In a drone's wing the main spar ends at x 1,250, and a second spar begins at x 1,140. This rib, at x 1,146, helps to pass load from one to the other.

- Datum: y aft from the aircraft's datum, z up from the chord plane; mm.
- Wing section: y 354 to 589, 24.6 thick. The inner faces of the skins' linings lie 2.65 under the surface.
- Main spar: web 4 thick at y 395.5, swept 9°; caps 8 wide, level across under the sloping skins, so that they reach 2.65 under the surface at the front edge and up to 3.5 at the rear edge.
- Second spar: web 3 thick at y 438.4, swept 20°. Both webs come in from above.
- Behind: an upright web that carries the elevon's hinges. Its front face is at y 525, swept 14.5°.
- Inboard: a servo housing that ends at x 1,138.
- Load: about 60 N between the spars at 4 g.
- Damp, up to 45 °C.
- Two per aircraft, 200 a year.

The rib works as a short shear web between two spars 43 mm apart. It is 3 mm birch plywood, laser-cut and varnished. At the main spar's slot about 8 mm of height remains below: 60 N / (3 × 8 mm²) = 2.5 MPa of shear, which is low for plywood. Bending does need the skins: 60 N × 43 mm = 2,580 N·mm, and those 8 mm alone (3 × 8² / 6 = 32 mm³) would see 81 MPa, more than birch plywood bears. So the rib must be glued to both linings along its whole length; the skins, 23 mm apart here, then take the moment with about 110 N each.

Both spars drop into slots that are open from mid-height upward. The second spar crosses at 20°, so its slot is 4.5 mm wide for a 3 mm web. The main spar's is 4.7 mm for 4 mm. Shallow notches at top and bottom clear the main spar's caps.

The outline runs between the linings from about y 363 and ends square, with a glue line that widens from 0.15 to 0.9 mm, at the swept hinge web. The rib thus props that web as well.

At 3 mm thick it leaves 6.5 mm to the servo housing. There are no large windows in this short rib, only two round holes of 9 and 8 mm.

The model, in build123d:

```python
"""Servo rib, drawn flat: the solid's x is the brief's y, its y is the brief's z, and its z = 0 is the middle of the plywood, at the brief's x 1,146."""

import math
from functools import cache
from build123d import *

SIDES = (1, -1)  # upper, lower
BOND = 0.15
PLAN = [(0, 22, 682, 76, 18), (160, 31, 664, 73, 17), (322, 60, 606, 62, 14), (480, 103, 539, 45, 8), (600, 145, 501, 40, 4), (700, 181, 488, 37, 1.5), (800, 219, 499, 34, 0),
        (1000, 297, 551, 29, 0), (1200, 375, 603, 23, 0), (1300, 415, 629, 20, 0), (1400, 465, 655, 17, 0), (1500, 528, 681, 14, 0), (1600, 604, 706, 9, 0)]
CAMBER = 0.17  # of the thickness, well forward as a tailless wing needs it
SKIN, LINING = 0.5, 2
INSIDE = SKIN + BOND  # what is bonded to a skin lies this far under the outer face
LINED = INSIDE + LINING + BOND  # and what is bonded to its lining, this far
LINING_EDGE = (8, 24)
BEAD = 5  # from the leading edge to the back of the bead that joins the two skins
KNOTS = [0, 0.04, 0.09, 0.15, 0.22, 0.3, 0.4, 0.5, 0.6, 0.7, 0.8, 0.9, 1]  # roots of the chord fractions that a section runs through
JOINT_X, JOINT_GAP = 320, 0.2
WING_X = JOINT_X + JOINT_GAP
TIP_X = 1510
TIP_PLUG = 14
PLY, ROOT_PLY, THICK_PLY = 3, 4, 6
PLAY = 0.2  # tabs in slots
RIB_WEB = 6
BOOM_RIB_LIFT = 8  # the boom ribs are notched so much less than halfway for the spar
SLEEVE_PAD = 15  # to each side of the main sleeve the ribs keep their full depth, and the lining is cut round them
MAIN_JOINER = (336, 3.5, 25, 603)  # y, z, diameter, half length of its sleeves
SPAR_AT, SPAR_SWEEP, SPAR_X, SPAR_T = (600, 309), 9, (326, 1250), 4  # it passes the end of the main sleeve
CAP_W, CAP_T = 8, 2
OUTER_SPAR_AT, OUTER_SPAR_SWEEP, OUTER_SPAR_X = (1145, 438), 20, (1140, 1493)
REAR_WEB_T = 6
STRINGERS = {"Front stringer": ("Outer boom rib", "Kink rib", 225, 12), "Middle stringer": ("Outer boom rib", "Elevon rib", 368, 5.5), "Rear stringer": ("Outer boom rib", "Elevon rib", 436, 2.5),
             "Front root stringer": ("Wing root rib", "Inner boom rib", 362, 0), "Rear root stringer": ("Wing root rib", "Inner boom rib", 460, 0)}  # between two ribs; y at the first, sweep
STRINGER_GAP = 0.5
FIN_T = 4
ELEVON_X, HINGE_Y, HINGE_SWEEP = (1023, 1509), 501, 14.5
HINGE_GAP = 1.2
BOOM_X = 480
SOCKET_W = 44
FRONT_SOCKET_END = 196
NECK_W = 96
ROOT_X = WING_X + FIN_T
BOOM_RIB_OFF = SOCKET_W / 2 + BOND + THICK_PLY / 2
NECK_RIB_X = NECK_W / 2 + BOND + PLY / 2
RIB_X = {"Wing root rib": ROOT_X + ROOT_PLY / 2, "Inner boom rib": BOOM_X - BOOM_RIB_OFF, "Outer boom rib": BOOM_X + BOOM_RIB_OFF, "Joiner rib": 600, "Kink rib": 740, "Mid rib": 880,
         "Elevon rib": 1019.5, "Servo rib": 1146, "Outer rib": 1240, "Tip rib": 1370}
RIB_T = {name: ROOT_PLY if "root" in name else THICK_PLY if "boom" in name else PLY for name in RIB_X}


def sin(degrees):
    return math.sin(math.radians(degrees))


def cos(degrees):
    return math.cos(math.radians(degrees))


def tan(degrees):
    return math.tan(math.radians(degrees))


@cache
def station(x):
    """Leading edge, trailing edge, thickness and hump at x, on a fair curve through PLAN."""
    rows, x = [(-PLAN[1][0], *PLAN[1][1:]), *PLAN], abs(x)
    k = max(i for i in range(1, len(rows) - 1) if rows[i][0] <= x)

    def slope(i, n):
        a, b, c = rows[i - 1], rows[i], rows[min(i + 1, len(rows) - 1)]
        before = (b[n] - a[n]) / (b[0] - a[0])
        return before if c is b else (before * (c[0] - b[0]) + (c[n] - b[n]) / (c[0] - b[0]) * (b[0] - a[0])) / (c[0] - a[0])

    h = rows[k + 1][0] - rows[k][0]
    t = (x - rows[k][0]) / h
    return tuple((1 + 2 * t) * (1 - t) ** 2 * rows[k][n] + t * (1 - t) ** 2 * h * slope(k, n) + t * t * (3 - 2 * t) * rows[k + 1][n] + t * t * (t - 1) * h * slope(k + 1, n) for n in (1, 2, 3, 4))


def contour(x, u, side, inset=0):
    """y and z of the upper (side 1) or lower face at the chord fraction u squared, inset under it. NACA four-digit thickness."""
    lead, trail, thick, hump = station(x)

    def outer(u):
        s = u * u
        half = 5 * thick * (0.2969 * u - 0.126 * s - 0.3516 * s**2 + 0.2843 * s**3 - 0.1036 * s**4) + SKIN * s + (side > 0) * hump * 4.2 * u * (1 - s) ** 3
        return lead + (trail - SKIN - lead) * s, side * half + CAMBER * thick * 256 / 27 * s * (1 - s) ** 3

    (y, z), (ya, za), (yb, zb) = outer(u), outer(u - 1e-4), outer(u + 1e-4)
    step = math.hypot(yb - ya, zb - za)
    return y + side * inset * (zb - za) / step, z - side * inset * (yb - ya) / step


def knot_at(x, y, side, inset=0):
    low, high = 0, 1
    for _ in range(30):
        middle = (low + high) / 2
        low, high = (middle, high) if contour(x, middle, side, inset)[0] < y else (low, middle)
    return low


def height(x, y, side, inset=0):
    return contour(x, knot_at(x, y, side, inset), side, inset)[1]


def face_line(x, side, inset=0, end=None):
    """One face of the section at x, from the leading edge to y = end or to the trailing edge."""
    last = knot_at(x, end, side, inset) if end else 1
    points = [Vector(x, *contour(x, u * last, side, inset)) for u in KNOTS]
    if inset == SKIN and not end:
        points[-1] = Vector(x, station(x)[1] - SKIN, 0)
    return Edge.make_spline(points, parameters=KNOTS)


def aerofoil(x, inset=0, end=None):
    """The closed section at x."""
    upper, lower = face_line(x, 1, inset, end), face_line(x, -1, inset, end)
    tail = [upper @ 1, lower @ 1] if end else [upper @ 1, Vector(x, station(x)[1], 0), lower @ 1]
    return Face(Wire([upper, *(Edge.make_line(a, b) for a, b in zip(tail, tail[1:])), lower]))


def chord_line(x, side, inset, y0, y1):
    """One face of the section at x from y0 to y1, where y0 lies close behind the leading edge."""
    first, last = (knot_at(x, y, side, inset) for y in (y0, y1))
    return Edge.make_spline([Vector(x, *contour(x, first + (last - first) * u, side, inset)) for u in KNOTS], parameters=KNOTS)


def between(a, b):
    return Face(Wire([a, Edge.make_line(a @ 1, b @ 1), b, Edge.make_line(b @ 0, a @ 0)]))


def spar_y(x):
    return SPAR_AT[1] + (x - SPAR_AT[0]) * tan(SPAR_SWEEP)


def outer_spar_y(x):
    return OUTER_SPAR_AT[1] + (x - OUTER_SPAR_AT[0]) * tan(OUTER_SPAR_SWEEP)


def rib_face(name, way):
    return RIB_X[name] + way * RIB_T[name] / 2


def stringer_span(name):
    first, last = STRINGERS[name][:2]
    return rib_face(first, 1) + STRINGER_GAP, rib_face(last, -1) - STRINGER_GAP


def stringer_y(name, x):
    y, sweep = STRINGERS[name][2:]
    return y + (x - stringer_span(name)[0]) * tan(sweep)


def hinge_y(x, ahead=0):
    return HINGE_Y + (x - ELEVON_X[0]) * tan(HINGE_SWEEP) - ahead / cos(HINGE_SWEEP)


BEAD_SPANS = {"centre": (NECK_RIB_X + PLY, JOINT_X - ROOT_PLY - BOND), "root": stringer_span("Front root stringer"), "wing": (rib_face("Outer boom rib", 1) + BOND, TIP_X - TIP_PLUG - 1)}
SLEEVE_Y = (MAIN_JOINER[0] - SLEEVE_PAD, MAIN_JOINER[0] + SLEEVE_PAD)
FAR_Y = 800  # behind all of the wing
BARE = {"Wing root rib": [(0, FAR_Y)], "Joiner rib": [SLEEVE_Y], **{f"{name} boom rib": [(0, FRONT_SOCKET_END), (SLEEVE_Y[0], FAR_Y)] for name in ("Inner", "Outer")}}  # where a rib is bonded to the skin itself


def mid_height(x, y):
    return (height(x, y, 1) + height(x, y, -1)) / 2


def rib_end(x, inset):
    """Where the room inside the trailing edge is still 2.5 high."""
    return next(y for y in range(int(station(x)[1]), 0, -1) if height(x, y, 1, inset) - height(x, y, -1, inset) > 2.5)


def rib_blank(x, thickness, end, bare):
    """A rib's outline, with y across and z up; its outboard face is the smaller one. It stands between the linings, and over the stretches in bare between the skins."""
    x += thickness / 2
    flat = Plane.YZ.offset(x).to_local_coords
    with BuildSketch() as blank:
        add(flat(between(*(chord_line(x, side, LINED, station(x)[0] + LINING_EDGE[0] + 1, end or rib_end(x, LINED)) for side in SIDES))))
        for y0, y1 in bare:
            with BuildSketch():
                add(flat(aerofoil(x, INSIDE, end or rib_end(x, INSIDE))))
                with Locations(((y0 + y1) / 2, 0)):
                    Rectangle(y1 - y0, 200, mode=Mode.INTERSECT)
    return blank.sketch


def lightening(x, y0, y1, inset):
    with BuildSketch() as hole:
        Polygon(*((y, height(x, y, side, inset)) for y, side in ((y0, -1), (y1, -1), (y1, 1), (y0, 1))), align=None)
        fillet(hole.vertices(), min(8, int(min(edge.length for edge in hole.edges()) * 0.8) / 2))
    return hole.sketch


def crossing(width, sweep, thickness):
    """How wide a slot must be for a strip that crosses it askew."""
    return width / cos(sweep) + thickness * tan(sweep) + PLAY


def rib(x, thickness=PLY, end=None, windows=(), holes=(), slots=(), plugs=(), rim=RIB_WEB, bare=((0, FAR_Y),)):
    """windows: y0, y1; holes: y, z, diameter; slots and plugs: y, z, width, height."""
    with BuildPart() as part:
        with BuildSketch():
            add(rib_blank(x, thickness, end, bare))
            if any(x0 < x < x1 for x0, x1 in BEAD_SPANS.values()):
                with Locations((station(x + thickness / 2)[0] + BEAD + 2 * BOND, 0)):
                    Rectangle(2 * BEAD, 60, align=(Align.MAX, Align.CENTER), mode=Mode.SUBTRACT)
            for y0, y1 in windows:
                add(lightening(x, y0, y1, rim + (INSIDE if any(a < y0 < b for a, b in bare) else LINED)), mode=Mode.SUBTRACT)
            for y, z, diameter in holes:
                with Locations((y, z)):
                    Circle(diameter / 2, mode=Mode.SUBTRACT)
            for y, z, width, high in slots:
                with Locations((y, z)):
                    Rectangle(width, high, mode=Mode.SUBTRACT)
            for y, z, width, high in plugs:
                with Locations((y, z)):
                    RectangleRounded(width + PLAY, high + PLAY, 2, mode=Mode.SUBTRACT)
        extrude(amount=thickness / 2, both=True)
    return part.part


def web_height(x, y, side, width, sweep, inset=INSIDE):
    """The room under a skin or its lining for the edge of a swept strip of that width."""
    return side * min(side * height(x + k * sin(sweep), y - k * cos(sweep), side, inset) for k in (-width / 2, width / 2))


def halving(name, y):
    """The height at which a rib's slot meets that of the web that crosses it."""
    return mid_height(RIB_X[name], y) + BOOM_RIB_LIFT * ("boom" in name)


def crossed(span):
    return [name for name, x in RIB_X.items() if span[0] < x < span[1]]


def wing_rib(name, **features):
    """A rib that the spars and stringers are halved and bonded into from above, with notches for the caps."""
    x, thickness, slots, webs, end = RIB_X[name], RIB_T[name], [], [], None
    if x < SPAR_X[1]:
        webs.append((spar_y(x), SPAR_T, SPAR_SWEEP))
        slots += [(spar_y(x), web_height(x, spar_y(x), side, CAP_W, SPAR_SWEEP) + side * (5 - CAP_T - 0.6), crossing(CAP_W, SPAR_SWEEP, thickness), 10) for side in SIDES]
    if x > OUTER_SPAR_X[0]:
        webs.append((outer_spar_y(x), PLY, OUTER_SPAR_SWEEP))
        end = hinge_y(x - thickness / 2, HINGE_GAP + REAR_WEB_T + BOND)
    webs += [(stringer_y(stringer, x), PLY, sweep) for stringer, (*_, sweep) in STRINGERS.items() if name in crossed(stringer_span(stringer))]
    slots += [(y, halving(name, y) + 25, crossing(width, sweep, thickness), 50) for y, width, sweep in webs]
    return rib(x, thickness, end, slots=slots, bare=BARE.get(name, ()), **features)


result = wing_rib('Servo rib', holes=[(417, 4, 9), (462, 2, 8)])
```
